The fork carriage of a lift truck runs in the mast's inner rails on four rollers. This plate holds the right-hand two. Datum, forks down: x from the centre line, y rearward from the front axle, z from the ground.

- Carriage bars, welded to its front edge: back faces at y = -305, z = 158 to 245 and 452 to 539. A cross bar at z = 362 to 400 is welded to its inner face.
- Rollers on its outer face at y = -232.5, z = 200 and 600. Each takes 34.7 mm with its shim, inside a rail web at x = -163.
- Each roller's stub screw has a 25 mm shank and a 90-degree head of 36 mm, whose top lies 16 mm from the roller's side of the plate.
- Roller load: 13.5 kN each, fore and aft, centred 16 mm out from the plate's outer face.
- Crossmembers of the mast reach forward to y = -186.
- At the end of travel, stops at y = -215 to -165 must meet its top edge.
- 200 a year.

The upper roller sits 61 mm above the upper bar, so the plate there is a short cantilever. With 114.5 mm of depth and 19.05 mm of thickness the bending stress is 13,500 x 61 / 41,600 = 20 MPa. The load acts 25.5 mm beside the plate's middle, so it also twists the plate with 13,500 x 25.5 = 344,000 N mm. That makes 344,000 / (0.3 x 114.5 x 19.05²) = 28 MPa of shear in the cantilever, and 6 x 344,000 / (87 x 19.05²) = 65 MPa of bending where the plate joins the upper bar. S355 plate, laser-cut, has ample strength and a good thickness for the welds to the bars.

Its outer face lies at x = -128, which leaves 0.3 mm between roller and rail web. The rear edge at y = -190.5 passes the mast's crossmembers by 4 mm. The top edge at z = 660 reaches 25 mm under the stops. The front top corner is cut off at a slant above the upper bar.

The plate is 3 mm thicker than the screw heads are made for, so I countersink deeper, to a 42 mm mouth. The same stub then fits, with 10.5 mm of straight bore. Both seats are drilled and reamed in a jig after welding, so that the rollers stay in line.

The model, in CadQuery:

```python
"""Right roller plate, drawn flat: x here is the brief's y, and y is its z.

The outer face, which carries the rollers, lies on z = 0; the thickness runs toward the truck's centre line.
"""

import cadquery as cq

T19 = 19.05
RAIL_WALL = 16
RAIL_STAGGER = 18
INNER = 2
RAIL_Y = [-196.5 - k * RAIL_STAGGER for k in range(3)]  # middle of each rail
ROLLER_HEAD = 36
PIN_D = 25
BAR_BACK = -305
BAR_BOTTOM = 145
LIP = (16, 13)
CARRIAGE_ROLLERS = (200, 600)
CARRIAGE_TOP = 660

y = RAIL_Y[INNER]
mouth = ROLLER_HEAD + 2 * (T19 - RAIL_WALL)

plate = (
    cq.Workplane("XY")
    .polyline([
        (BAR_BACK, BAR_BOTTOM + LIP[1]),
        (y + 42, BAR_BOTTOM + LIP[1]),
        (y + 42, CARRIAGE_TOP),
        (y - 42, CARRIAGE_TOP),
        (BAR_BACK, CARRIAGE_TOP - 50),
    ])
    .close()
    .extrude(T19)
    .faces(">Z")
    .workplane(origin=(0, 0, T19))
    .pushPoints([(y, z) for z in CARRIAGE_ROLLERS])
    .cskHole(PIN_D, mouth, 90)
)

result = plate
```
